Two meshing gears meter oil and shampoo in a bench filler. This part houses them. Origin: joint face with the cover, midway between the gears; y up, z towards the cover; mm.

- Gears: 24.4 diameter, 11.95 wide, at x ±10.2.
- Shafts: 7.97, each in a pressed carbon bush 12.03 outside, 10 long.
- The shaft at x −10.2 leaves at the back through an 18 × 6 lip seal, held by a DIN 472 circlip.
- Cover: M5 studs at (±24,±24); 4 mm dowels at (±26,16.5); O-ring face from 48.6 to 54 diameter.
- Motor housing behind: 38.1 bore round the driven shaft; M5 screws at (16,±24).
- Hoses: G1/4 ports to ISO 1179, outlet on top, inlet below.
- 3 bar, 60 °C rinse; liquid trapped between teeth must escape.
- 300 a year, no casting tools.

At 300 a year without tooling, the body is milled from 316 and passivated. Cavity, bush seats and dowel holes are cut in one set-up, because their positions decide how the gears mesh.

The block is 60 × 60 × 34 mm. The cavity is 24.6 mm across each gear and 12 mm deep, which leaves 0.1 mm at the tips and 0.05 mm endwise. Channels of 8 mm run back from the cavity to the two ports. Two pockets, 1 mm deeper than the cavity floor, let out the liquid that meshing teeth trap.

The bush seats are 10.5 mm deep, so 0.5 mm stays open behind each bush. Two 5 mm holes join that space to the inlet side, so the lip seal sees suction pressure and not the outlet's.

A 38.06 mm spigot, 3 mm high, centres the body on the motor housing.

CAD program (CadQuery, mm):

```python
"""Pump body."""

import cadquery as cq

PLAY, EDGE = 0.04, 0.4  # off each shaft that fits; lead-in chamfers
MODULE = 2
TEETH = 10
SHIFT = 0.1
CENTRES = MODULE * (TEETH + 2 * SHIFT)
GEAR_D = CENTRES + 2 * MODULE
CAVITY_D = GEAR_D + 0.2
CAVITY_L = 12
BUSH_D = 12
SEAT_L = 10.5
SHAFT_HOLE = 10
PUMP_SIZE = (60, 60)
PUMP_R = 8
BODY_L = 34
TIE_PITCH = 48
MOUNT_X = 16
BODY_THREAD = 12
DOWELS = [(-26, 16.5), (26, 16.5)]
DOWEL_D = 4
DOWEL_HOLE = 8
CHANNEL_Y, CHANNEL_D, LOBE_D, PORT_Z, VENT_Y, VENT_L = 10, 8, 11, -21, 6.5, 1
FLUSHES, FLUSH_D = [(-4.4, -5.7), (4.4, -5.7)], 5  # they open each bearing seat and the seal's room to the inlet channel
PORT_D = 13.157
PORT_DRILL = 11.8
PORT_THREAD = 13
SEAL_D, SEAL_L, PILOT_D, SPIGOT_L = 18, 6, 38.1, 3
CIRCLIP_D, CIRCLIP_W, CIRCLIP_EDGE = 19, 1.1, 2  # DIN 472 groove
SEAL_SEAT_L = CIRCLIP_EDGE + CIRCLIP_W + SEAL_L

SHAFTS = [(-CENTRES / 2, 0), (CENTRES / 2, 0)]
CHANNELS, VENTS = ([(0, -y), (0, y)] for y in (CHANNEL_Y, VENT_Y))
TIES = [(x, y) for x in (-TIE_PITCH / 2, TIE_PITCH / 2) for y in (-TIE_PITCH / 2, TIE_PITCH / 2)]
MOUNTS = [(MOUNT_X, -TIE_PITCH / 2), (MOUNT_X, TIE_PITCH / 2)]


def underside(x, z):
    """A workplane that faces down, so that its holes go up."""
    return cq.Workplane(cq.Plane(origin=(x, 0, z), xDir=(1, 0, 0), normal=(0, 0, -1)))


pilot = (
    cq.Workplane("XY", origin=(-CENTRES / 2, 0, -BODY_L - SPIGOT_L))
    .circle((PILOT_D - PLAY) / 2)
    .extrude(2 * SPIGOT_L)
    .faces("<Z")
    .chamfer(EDGE)
)
circlip = (
    cq.Workplane("XY", origin=(-CENTRES / 2, 0, -BODY_L - SPIGOT_L + CIRCLIP_EDGE))
    .circle(CIRCLIP_D / 2)
    .extrude(CIRCLIP_W)
)

body = (
    cq.Workplane("XY")
    .rect(*PUMP_SIZE)
    .extrude(-BODY_L)
    .edges("|Z")
    .fillet(PUMP_R)
    .union(pilot)
)

# shafts
body = (
    body.copyWorkplane(cq.Workplane("XY"))
    .pushPoints(SHAFTS)
    .hole(CAVITY_D, CAVITY_L)
    .pushPoints(SHAFTS)
    .hole(BUSH_D, CAVITY_L + SEAT_L)
    .pushPoints(SHAFTS[:1])
    .hole(SHAFT_HOLE, BODY_L)
)

# shaft seal and its circlip
body = (
    body.copyWorkplane(underside(-CENTRES / 2, -BODY_L - SPIGOT_L))
    .pushPoints([(0, 0)])
    .cskHole(SEAL_D, SEAL_D + 2 * EDGE, 90, SEAL_SEAT_L)
    .cut(circlip)
)

# channels
body = (
    body.copyWorkplane(cq.Workplane("XY"))
    .pushPoints(VENTS)
    .hole(CHANNEL_D, CAVITY_L + VENT_L)  # they let out the liquid that meshing teeth trap
    .pushPoints(CHANNELS)
    .hole(LOBE_D, CAVITY_L)
    .pushPoints(CHANNELS)
    .hole(CHANNEL_D, -PORT_Z)
    .pushPoints(FLUSHES)
    .hole(FLUSH_D, CAVITY_L + SEAT_L)
)

# ports
for plane, y in (("XZ", -PUMP_SIZE[1] / 2), ("ZX", PUMP_SIZE[1] / 2)):
    body = (
        body.copyWorkplane(cq.Workplane(plane, origin=(0, y, PORT_Z)))
        .pushPoints([(0, 0)])
        .hole(PORT_D, PORT_THREAD)
        .pushPoints([(0, 0)])
        .hole(PORT_DRILL, PUMP_SIZE[1] / 2 - CHANNEL_Y)
    )

# screws and dowels
for face, points in ((cq.Workplane("XY"), TIES), (underside(0, -BODY_L), MOUNTS)):
    body = (
        body.copyWorkplane(face)
        .pushPoints(points)
        .hole(5, BODY_THREAD)
        .pushPoints(points)
        .hole(4.2, BODY_THREAD + 3)
    )
body = body.copyWorkplane(cq.Workplane("XY")).pushPoints(DOWELS).hole(DOWEL_D, DOWEL_HOLE)

result = body
```
